A folded steel tray, 334 mm wide and 3 mm thick, guides a cable chain along the floor beside a robot track, and its near end needs a support that also ties it to the floor. The tray's underside lies 8 mm above the floor; two countersunk M4 × 10 screws come down through it, 122 mm either side of its middle and 15 mm off the support's centre line, and the track's floor plate begins 243 mm from the tray's middle. Foot traffic and the chain's weight are the only loads, nothing may stand up into the tray, and 150 are needed a year.

The 8 mm under the tray is just enough for plain flat bar, so the strap is S235, 60 × 8 mm, sawn, drilled and painted. The tray lies flat on it.

Two holes, 80 mm either side of the middle, are countersunk for M8 floor anchors. The heads sink below the surface, because the tray covers them, and 3.5 mm of straight hole is left under each head.

The tray's screws reach 7 mm into the strap, so M4 threads cut straight into the bar hold them without nuts. There are two rows of these threads, 15 mm either side of the centre line; the tray uses one.

The strap is 375 mm long: 165 mm to one side of the tray's middle and 210 mm to the other, which stays 33 mm clear of the floor plate.

The part in CadQuery (millimetres):

```python
"""Tray strap."""

import cadquery as cq

SLEEPER_L = 330
SLEEPER_W = 60
SLEEPER_T = 8
STRAP_OUT = 45
TRAY_SCREW_X, TRAY_SCREW_Y = 122, 15
SLEEPER_ANCHOR_X = 80  # countersunk floor anchors under the tray
CLEAR = {4: 4.5, 5: 5.5, 6: 6.6, 8: 9, 10: 11, 12: 13.5, 16: 17.5, 20: 22}
SINK = 2.24  # ISO 10642 head, in diameters

piece = (
    cq.Workplane("XY")
    .box(SLEEPER_L + STRAP_OUT, SLEEPER_W, SLEEPER_T, centered=(False, True, False))
    .translate((-SLEEPER_L / 2, 0, 0))
    .faces(">Z")
    .workplane(origin=(0, 0, 0))
    .pushPoints([(-SLEEPER_ANCHOR_X, 0), (SLEEPER_ANCHOR_X, 0)])
    .cskHole(CLEAR[8], SINK * 8, 90)
    .faces(">Z")
    .workplane(origin=(0, 0, 0))
    .rarray(2 * TRAY_SCREW_X, 2 * TRAY_SCREW_Y, 2, 2)
    .hole(4)
)

result = piece
```
